In a bench press that seals microplates, the plate rides on a sprung cradle with four pins. Under the press it sinks 1 mm until the pins stand on two of these parts, which pass the force to the deck and spare the drawer's rails.

Take z=0 at the deck's top and x=y=0 at the part's middle. Two 5 mm pins, chamfered to 4 mm at the tip, come down at y=±42. Their tips hang at z=13 and must stop at z=12. They also slide 170 mm along y at z=13 when the drawer moves.

The deck is 10 mm thick, with 4.5 mm holes at y=±25. A rack runs 15 mm to one side of the middle, and a sensor stands 9.5 mm to the other.

Each pin brings 80 N, or 250 N if the press stalls. Spills and ethanol reach it. 2,000 a year, two per machine.

A height of 12 mm is the one size that must be right, since it stops the pins after 1 mm. Drawn 12 mm square bar has it already, so the part is sawn to 100 mm, drilled and tapped, with no face to mill. It is 6061-T6, black anodised against spills.

It lies on the deck over its whole length, so it is squeezed and hardly bent. In a stall a pin presses 250 N on a 4 mm tip: 250 / 12.6 = 20 MPa, which the aluminium bears without a hard insert.

The width leaves 3.5 mm on each side of a pin and stays clear of rack and sensor. The length leaves 8 mm beyond each pin's axis.

Two M4 threads go right through at y=±25, 17 mm from where the pins land. A 20 mm screw from below the deck fills 10 mm of thread and ends 2 mm under the top, clear of the passing pins.

CAD program (FreeCAD, mm):

```python
"""Load beam."""

import FreeCAD as App
import Part
from FreeCAD import Vector

BAR = 12
BEAM_L = 100
BEAM_SCREWS = [(0, -25), (0, 25)]

beam = Part.makeBox(BAR, BEAM_L, BAR, Vector(-BAR / 2, -BEAM_L / 2, 0))
bores = [Part.makeCylinder(4 / 2, BAR, Vector(x, y, 0)) for x, y in BEAM_SCREWS]

result = beam.cut(bores)
Part.show(result)
```
